To keep a 10.5 kg battery down when a robot drops off a kerb, a hold-down passes over its middle. The battery is 132 mm wide. Its top stands 151 mm above the plate on which the hold-down's feet rest, and carries a foam pad, 5 mm thick when free, that should be squeezed to 3.5 mm. M6 screws go down through the feet 82 mm either side of the battery's centre. The terminals, 26 mm in diameter, stand 78 mm from the centre along the battery's length, and must stay well clear of metal. Allow for a net upward pull of 105 N. The place is dry, and the yearly need is 60 pieces.

A flat bar bent into a hat shape reaches over the battery and down to both screws in one piece. It is 40 × 2 mm 5052-H32, which bends cold to a 2 mm inner radius.

Inside, it is 134 mm wide, 1 mm clear of the battery on each side, and 154.5 mm high: 151 plus the squeezed foam. The feet therefore seat on their plate at the right squeeze, whatever the screw torque.

The top acts as a beam: 105 × 134 / 8 = 1,760 N mm on 26.7 mm³ gives 66 MPa, about a third of yield. At 40 mm wide its edges stay 45 mm from the terminals. The feet end 10 mm beyond the centres of their 6.6 mm holes.

The model, in FreeCAD:

```python
"""Battery strap."""

import FreeCAD as App
import Part
from FreeCAD import Vector

SIDES = (-1, 1)
CLEAR = {3: 3.4, 4: 4.5, 5: 5.5, 6: 6.6, 8: 9, 10: 11}
BATTERY = (197, 132, 155)
STRAP_T, STRAP_W, STRAP_SCREW, BATTERY_TRAY_T, BATTERY_PLAY = 2, 40, 82, 4, 2
FOAM_SQUEEZED = 3.5


def folded(t, radius, width):
    """The bent sheet of the strap, radius is the inner one."""
    face = [(-foot, 0), (-half, 0), (-half, top), (half, top), (half, 0), (foot, 0)]
    back = [(foot, t), (half + t, t), (half + t, top + t), (-half - t, top + t), (-half - t, t), (-foot, t)]
    points = [Vector(-width / 2, y, z) for y, z in face + back]
    sheet = Part.Face(Part.makePolygon(points + points[:1])).extrude(Vector(width, 0, 0))
    for r, heights in ((radius, (t, top)), (radius + t, (0, top + t))):
        bends = [e for e in sheet.Edges
                 if abs(e.Length - width) < 1e-4
                 and abs(e.CenterOfMass.y) < half + t + 0.01
                 and any(abs(e.CenterOfMass.z - z) < 1e-4 for z in heights)]
        sheet = sheet.makeFillet(r, bends)
    return sheet


half, top, foot = (BATTERY[1] + BATTERY_PLAY) / 2, BATTERY[2] + FOAM_SQUEEZED - BATTERY_TRAY_T, STRAP_SCREW + 10
strap = folded(STRAP_T, 2, STRAP_W)
for side in SIDES:
    strap = strap.cut(Part.makeCylinder(CLEAR[6] / 2, STRAP_T + 2, Vector(0, side * STRAP_SCREW, -1)))

result = strap
Part.show(result)
```
